One bar must release the latch of a three-pole breaker when any pole senses a fault. The poles are 25 mm apart and up to 415 V may stand between them. Coordinates are from the bar's axis, x toward the latch, z up, y from the centre pole.

- Bearings: open seats, 5.2 mm wide, in two walls from y = 9.5 to 15.5 each side. The mechanism's side plates close them at z = 2.6. The centre bay is 19 mm wide up to x = 2.4 and 27.4 mm wide ahead of that; the outer bays end at y = ±34.5.
- Latch: a hardened tail, 1.5 mm thick, reaches down to z = -0.4 and pushes forward at x = 6 with up to 30 N. It must be free after about 8° of turn.
- In every pole, a bimetal's screw pushes forward at z = 9 from x = -3.8, and an armature's tail, 5.2 mm wide, at about z = 6.5.
- A test button presses down at x = 6.2, y = 27.
- A 3 mm return spring pushes up at x = 6.2, y = 7.6.

The bar links three live poles, so it must insulate, and it must keep its shape in a warm case. I compression mould it in BMC: a 5 mm shaft, 64.6 mm long.

Each pole gets an upright paddle, 8 mm wide, with its face drawn at x = -3.6. The 0.5° draft brings it to x = -3.52 at z = 9. That leaves 0.28 mm to the bimetal's screw before calibration and catches the armature's tail as well.

The latch's edge would chip bare BMC: 30 N on at most 0.8 x 1.5 mm is 25 MPa or more, with sliding. So a hardened steel catch, 0.8 mm thick, is moulded in at x = 6, with plastic behind it. The tail stands in a pocket in front of it and overlaps it by at most 0.8 mm, so it is clear within 8°.

The shelf that holds the catch is 18.4 mm wide. Its root, up to x = 2.4, also keeps the bar from sliding, with 0.3 mm each side in the narrow part of the bay. The shelf takes the return spring underneath. A second shelf, 8 mm wide, meets the test button.

CAD program (build123d, mm):

```python
"""Trip bar."""

from build123d import *

WIDTH = 75
DRAFT = 0.5
PITCH = 25
BAY = 19
POLES, SIDES = (-PITCH, 0, PITCH), (-1, 1)
TRIP_D = 5
TRIP_L = 64
CATCH_X, CATCH, SHELF_X, PADDLE_X, PADDLE_Z, PADDLE_W = 6, 0.8, 9.5, -3.6, (5, 10.8), 8
BUTTON_Y = 27


def mirrored(half):
    """Corners (x, y, radius) of one half, closed by their image in the x axis."""
    return half + [(x, -y, r) for x, y, r in reversed(half)]


def oblong(xs, width, radius):
    return mirrored([(xs[0], -width / 2, radius), (xs[1], -width / 2, radius)])


CATCH_OUTLINE = mirrored([(z, y, 0.4) for z, y in ((-TRIP_D / 2, -2), (-1.2, -2), (-1.2, -7), (CATCH / 2, -7))])
CUT, KEEP = Mode.SUBTRACT, Mode.INTERSECT
UPRIGHT = Plane((0, 0, 0), x_dir=(0, 0, 1), z_dir=(1, 0, 0))


def rounded(corners):
    with BuildSketch() as sketch:
        Polygon(*[c[:2] for c in corners], align=None)
        for x, y, radius in corners:
            if radius:
                fillet(sketch.vertices().sort_by_distance((x, y))[0], radius)
    return sketch.sketch


def plate(plane, corners, thickness, holes=(), mode=Mode.ADD):
    """Extrudes an outline with its holes (place, diameter) to both sides of a plane."""
    with BuildSketch(plane) as sketch:
        add(rounded(corners))
        for place, diameter in holes:
            with Locations(place):
                Circle(diameter / 2, mode=CUT)
    extrude(sketch.sketch, amount=thickness / 2, both=True, mode=mode)


def lathe(profile):
    """A round piece from its (radius, z) profile."""
    with BuildPart() as part:
        with BuildSketch(Plane.XZ):
            Polygon((0, profile[0][1]), *profile, (0, profile[-1][1]), align=None)
        revolve(axis=Axis.Z)
    return part.part


def tapered(face, places, zs, mode=Mode.ADD, taper=DRAFT, end=0):
    """Extrudes a face at each place; it narrows by the draft from the first height to the second, where it may be rounded."""
    with BuildPart() as prism:
        extrude(face, amount=zs[1] - zs[0])
        if taper:
            draft(prism.faces().filter_by(Plane.XY, reverse=True), Plane.XY if zs[1] > zs[0] else Plane.YX, taper)
        if end:
            fillet(prism.edges().group_by(Axis.Z)[-1 if zs[1] > zs[0] else 0], end)
    with Locations(*[(x, y, zs[0]) for x, y in places]):
        add(prism.part, mode=mode)


def blocks(xs, row, zs, mode=Mode.ADD, radius=0, end=0):
    """Ribs or pockets in a row (places across, width)."""
    tapered(rounded(oblong(sorted(xs), row[1], radius)), [(0, y) for y in row[0]], zs, mode, end=end)


def poles(width):
    return POLES, width


def sides(inner, outer):
    return [j * (inner + outer) / 2 for j in SIDES], outer - inner


def centre(width):
    return [0], width


def make_catch():
    """The hard edge that holds the latch's tail; the moulding backs it."""
    with BuildPart() as catch:
        plate(UPRIGHT.offset(CATCH_X + CATCH / 2), CATCH_OUTLINE, CATCH)
    return catch.part


with BuildPart() as bar:
    blocks((PADDLE_X, 1), poles(PADDLE_W), (0, PADDLE_Z[1]))
    plate(Plane.XZ, [(-TRIP_D / 2, 0, 0), (0.8, 0, 0), (-2, PADDLE_Z[1] + 1, 0), (PADDLE_X, PADDLE_Z[1] + 1, 0), (PADDLE_X, PADDLE_Z[0], 0)], WIDTH, mode=KEEP)
    add(lathe([(1, -TRIP_L / 2 - 0.3), (TRIP_D / 2, -TRIP_L / 2), (TRIP_D / 2, TRIP_L / 2), (1, TRIP_L / 2 + 0.3)]), rotation=(90, 0, 0))
    for row in (centre(BAY - 0.6), ([BUTTON_Y], PADDLE_W)):  # shelves for the catch and for the test button
        for z in (-TRIP_D / 2, CATCH / 2):
            blocks((0, SHELF_X), row, (0, z))
    blocks((0, SHELF_X), sides(2.4, (BAY - 0.6) / 2), (0, 1.8))
    with Locations((CATCH_X, 0, 0)):  # the latch's tail stands in this pocket
        Box(CATCH_X - TRIP_D / 2, 4, CATCH, align=(Align.MAX, Align.CENTER, Align.CENTER), mode=CUT)
    add(make_catch(), mode=CUT)

result = bar.part
```
